- Lower half of a lift-out tray that holds small plastic housings under a screwdriving tool. Operators swap it by hand many times a shift.
- Datum: centre of its underside.
- Below: a flat board with two 8 mm pins, 10 high, at x = ±176, y = 80. They enter hardened bushes, 12 outside and 10 long, pressed into this part.
- Around it: four corner guides, 11 high, 386.4 between their faces both ways.
- On top: a plate 390 square that holds the housings. It overlaps the guides and must not touch them. It has M4 threads underneath, 9.5 deep, at x = ±182, y = −162, 0 and 162. Under each of its 49 housings is a 5.2 mm hole to push it out from below: 54 apart both ways, from x = −162 to 162 and from y = −151 to 173.
- Load: 80 N of work and about 30 N of screwing thrust, both downward.
- 300 a year.

Weight in the operator's hands matters most here, since the board below carries the load. I mill the base from phenolic laminate and open four windows, 150 mm square. They take out 60% of the volume and leave a 20 mm cross in the middle and 33 mm rims for screws and bushes. Left whole, cross and rims would wholly or partly cover 29 of the upper plate's 49 push-out holes, so 6 mm holes go right through at those 29 places. They are 0.4 mm wider all round than the 5.2 mm above, which allows for the 0.25 mm that the plate can shift on its screws. Fourteen of them break into a window's edge, so I drill before I open the windows.

Thickness follows from the guides. At 12 mm, the upper plate passes 1 mm above their 11 mm. It also covers the 10 mm pins.

The outline is 386 mm square, 0.2 mm from each guide: the guides lead the tray in, and the pins place it. Because the pins sit off the middle, the tray drops home one way only.

Laminate gives a little, so the bush seats are 11.97 mm for a firm press. Six M4 heads are sunk 4.2 mm into the underside, so that the tray lies flat.

The model, in CadQuery:

```python
"""Tray base."""

import cadquery as cq


def both(half, middle=0):
    return (middle - half, middle + half)


def grid(across, along):
    return [(a, b) for a in across for b in along]


CLEAR = {3: 3.4, 4: 4.5, 5: 5.5, 6: 6.6, 8: 9.0, 10: 11.0}
COUNTERBORE = {3: (6.0, 3.2), 4: (7.5, 4.2), 5: (9.5, 5.2), 6: (11.0, 6.2), 8: (14.0, 8.2)}  # for ISO 4762 heads
LEAD_IN = 0.5
TRAY_W, TRAY_T, TRAY_WINDOW, TRAY_WINDOWS = 386, 12, 150, grid(both(85), both(85))
TRAY_PINS = grid(both(176), (80,))
TRAY_BUSH = (12, 8, 10)
BUSH_SEAT = TRAY_BUSH[0] - 0.03
TRAY_SCREWS = grid(both(182), (-162, 0, 162))
PUSH_HOLES, PUSH_HOLE_D = grid(range(-162, 163, 54), range(-151, 174, 54)), 6  # under the upper plate's 5.2 mm holes
UNDERSIDE = cq.Plane(origin=(0, 0, 0), xDir=(-1, 0, 0), normal=(0, 0, -1))  # y as in the part, x mirrored

windows = (
    cq.Workplane("XY")
    .pushPoints(TRAY_WINDOWS)
    .rect(TRAY_WINDOW, TRAY_WINDOW)
    .extrude(TRAY_T)
    .edges("|Z")
    .fillet(12)
)

base = (
    cq.Workplane("XY")
    .box(TRAY_W, TRAY_W, TRAY_T, centered=(True, True, False))
    .edges("|Z")
    .fillet(2)
    .pushPoints(PUSH_HOLES)
    .circle(PUSH_HOLE_D / 2)
    .cutThruAll()  # 29 remain; the other 20 fall within the windows
    .cut(windows)
    .copyWorkplane(cq.Workplane(UNDERSIDE))
    .pushPoints(TRAY_SCREWS)
    .cboreHole(CLEAR[4], *COUNTERBORE[4])
    .pushPoints(TRAY_PINS)
    .cskHole(BUSH_SEAT, BUSH_SEAT + 2 * LEAD_IN, 90)  # DIN 179 bushes
)

result = base
```
